Design the pin for a small hinge that lets the boom of a hand brace tilt. A therapist tilts it now and then; the joint must turn freely yet not rattle.

Along the pin, from the outer face of the first knuckle:
- Boom knuckle from 0 to 6.3 mm, upright's knuckle from 6.7 to 15.7 mm, second boom knuckle from 16.1 to 22.4 mm. All are aluminium, reamed 6.5 mm; the boom's are 11.1 mm outside.
- A nylon shim, 0.25 mm thick, sits in each of the two gaps.
- The far end is closed by an M4 screw with 8 mm of shank and a flat 13 mm head. Tightening it must neither turn the pin nor squeeze the knuckles.
- Side play: under 1 mm at 125 mm from the axis.
- Loads: under 50 N across the pin in use, and 3 N m trying to tilt it in a knock.
- Sweat. Yearly need: 3,000.

The closing screw needs something to tighten against, and I don't want a driver slot at both ends. So the pin has a knurl under its head, 6.58 mm across and 6 mm long, that is pressed into the first boom knuckle and keeps it from turning.

The rest is a 6.49 mm journal, within 0.005 mm either way, measured after anodising. At 6.45 mm, the 0.05 mm of clearance over the 9 mm knuckle would let the boom swing 0.7 mm to either side at 125 mm. With the 0.3 mm of end float that the gaps leave beside 0.25 mm shims, that is 1.7 mm of side play in all, where under 1 mm is asked. A knuckle reamed to H7 measures 6.5 to 6.515 mm, so the clearance is 0.005 to 0.03 mm, and the boom swings at most 0.83 mm from side to side. The end float would still bring that to 1.13 mm, so I ask the hinge's designer for shims of 0.35 mm in the same 0.4 mm gaps. They leave 0.1 mm of end float, and the play is at most 0.83 + 0.1 = 0.93 mm. The shank is 22.8 mm long against 22.4 mm of knuckles, so the screw's head lands on the pin and the hinge stays free. The 13 mm head, 1.4 mm thick, covers the knuckle. The M4 thread is 9.5 mm deep for the 8 mm screw.

In a knock the boom's knuckles, 16.1 mm apart, press with 186 N each. At the middle knuckle's face that bends the tapped section to about 30 MPa, so 6061 bar is ample. It is turned and then hard anodised, since it runs in aluminium.

The model, in FreeCAD:

```python
"""Hinge pin."""

import FreeCAD as App
import Part
from FreeCAD import Vector

M4 = 4
PITCH = 0.7
KNUCKLE_W = 22.4
KNUCKLE_ID = 6.5
PIN_D, PIN_L, PIN_HEAD_D, PIN_HEAD_H = KNUCKLE_ID - 0.01, KNUCKLE_W + 0.4, 13, 1.4  # PIN_D within 0.005 either way, after anodising
PIN_TAP = 9.5
PIN_DRILL = 12
KNURL_D, KNURL_L = KNUCKLE_ID + 0.08, 6  # keys the pin in the boom's knuckle

profile = Part.makePolygon([
    Vector(0, 0, -PIN_HEAD_H),
    Vector(PIN_HEAD_D / 2, 0, -PIN_HEAD_H),
    Vector(PIN_HEAD_D / 2, 0, 0),
    Vector(KNURL_D / 2, 0, 0),
    Vector(KNURL_D / 2, 0, KNURL_L),
    Vector(PIN_D / 2, 0, KNURL_L + 0.4),
    Vector(PIN_D / 2, 0, PIN_L),
    Vector(0, 0, PIN_L),
    Vector(0, 0, -PIN_HEAD_H),
])
pin = Part.Face(profile).revolve(Vector(0, 0, 0), Vector(0, 0, 1), 360)

end_edges = [
    e for e in pin.Edges
    if isinstance(e.Curve, Part.Circle)
    and (abs(e.CenterOfMass.z + PIN_HEAD_H) < 1e-4 or abs(e.CenterOfMass.z - PIN_L) < 1e-4)
]
pin = pin.makeChamfer(0.3, end_edges)

top = Vector(0, 0, PIN_L)
down = Vector(0, 0, -1)
pin = pin.cut(Part.makeCylinder(M4 / 2, PIN_TAP, top, down))  # tapped M4
pin = pin.cut(Part.makeCylinder((M4 - PITCH) / 2, PIN_DRILL, top, down))

result = pin
Part.show(result)
```
